A tray that collects folded shirts rides up and down on this carriage, 250 mm in all. Tray and pile weigh 11.6 kg, and their centre is 275 mm in front of the guide rods. 150 a year, in a linty room.

Datum: lifting screw's axis; y across, x to the rear.
- Two upright 16 mm rods at y ±125, each with two ball bushes, 28 × 37, rated 774 N.
- Nut on the screw: body 18 × 21, flange 44 × 20 × 8, two M4 at y ±17.
- Tray brackets bolt on at y ±189: four M6 each, 22 apart in x and 26 in height.
- A wall and a cover stand 22.5 mm behind and in front of the axis.
- Floor and upper shelf are 363 mm apart. The carriage itself stops against both.
- Two switches, at y 60, look at its rear face from 1.5 mm; they are set to its edges.

The offset pile tips the carriage with 114 N × 0.275 m = 31 N m. The bushes take this, so they should stand far apart. With 363 mm between the stops and 250 mm of travel, the carriage can be 113 mm tall. Its bushes, 1 mm inside the faces, are then 74 mm apart and carry 212 N each.

Only the two columns round the rods need that height. Between them a bar 18 mm high carries the nut. At the nut's hole it bends with about 11 N m, which gives 10 MPa. Short wings, 44 mm high, reach out to the brackets.

I mill it from 6061-T6 flat bar, 38 mm thick, which leaves 3.5 mm to the wall and the cover. Both rod bores and the nut's hole are cut in one set-up, because bores out of parallel would jam on the rods. It is anodised, except in its bores.

The part in CadQuery (millimetres):

```python
"""Lift carriage."""

import cadquery as cq

BOTTOM_Z = 390
COVER_T = 1.5
FRAME_T = 2.5
FLOOR_UNDER = BOTTOM_Z + COVER_T
FLOOR_Z = FLOOR_UNDER + FRAME_T
NUT_D = 18
NUT_SCREW = 17
BALL_BUSH_D = 28
LIFT_RANGE = (-145, 105)
LIFT_Z = FLOOR_Z - LIFT_RANGE[0]
LIFT_ROD_Y = 125
SHELF_Z = 760
SHELF_T = 3
CARRIAGE_T, CARRIAGE_HALF, CARRIAGE_H, CARRIAGE_R = 38, 189, SHELF_Z - SHELF_T - LIFT_Z - LIFT_RANGE[1], 9
SLIDER_YS, BAR_Z, WING_Z = (103, 147), (30, 48), (28, 72)
CARRIAGE_SCREWS = [(x, z) for x in (-11, 11) for z in (37, 63)]
NUT_THREAD, BRACKET_THREAD = 10, 14
LEAD_IN = 0.5
PITCH = {2.5: 0.45, 3: 0.5, 4: 0.7, 5: 0.8, 6: 1, 8: 1.25, 10: 1.5, 12: 1.75}


def bore(d, points, plane, depth):
    return plane.pushPoints(points).circle(d / 2).extrude(depth)


def tap(d, points, plane, depth, run_out=3):
    """A blind thread, drilled some pitches deeper."""
    thread = bore(d, points, plane, depth)
    return thread.union(bore(d - PITCH[d], points, plane, depth + run_out * PITCH[d]))


CARRIAGE_SIDE = [(SLIDER_YS[0], BAR_Z[0]), (SLIDER_YS[0], 0), (SLIDER_YS[1], 0), (SLIDER_YS[1], WING_Z[0]), (CARRIAGE_HALF, WING_Z[0]),
                 (CARRIAGE_HALF, WING_Z[1]), (SLIDER_YS[1], WING_Z[1]), (SLIDER_YS[1], CARRIAGE_H), (SLIDER_YS[0], CARRIAGE_H), (SLIDER_YS[0], BAR_Z[1])]
CARRIAGE_OUTLINE = CARRIAGE_SIDE + [(-y, z) for y, z in reversed(CARRIAGE_SIDE)]

carriage = (
    cq.Workplane("YZ", origin=(-CARRIAGE_T / 2, 0, 0))
    .polyline(CARRIAGE_OUTLINE)
    .close()
    .extrude(CARRIAGE_T)
    # inner corners, then outer ones
    .edges("|X and (not (<Z or >Z or <Y or >Y))")
    .fillet(CARRIAGE_R)
    .edges("|X and (<Z or >Z or <Y or >Y)")
    .fillet(1)
)

# ball bush seats with their lead-ins
carriage = (
    carriage.cut(bore(BALL_BUSH_D, [(0, s * LIFT_ROD_Y) for s in (-1, 1)], cq.Workplane("XY"), CARRIAGE_H))
    .faces("<Z or >Z")
    .edges("%CIRCLE")
    .chamfer(LEAD_IN)
)

# lift nut
carriage = carriage.cut(bore(NUT_D + 0.5, [(0, 0)], cq.Workplane("XY"), CARRIAGE_H))
carriage = carriage.cut(
    tap(4, [(0, s * NUT_SCREW) for s in (-1, 1)], cq.Workplane("XY", origin=(0, 0, BAR_Z[0])), NUT_THREAD)
)

# bracket screws in both ends
bracket_taps = tap(6, CARRIAGE_SCREWS, cq.Workplane("XZ", origin=(0, CARRIAGE_HALF, 0)), BRACKET_THREAD)
carriage = carriage.cut(bracket_taps).cut(bracket_taps.mirror("XZ"))

result = carriage
```
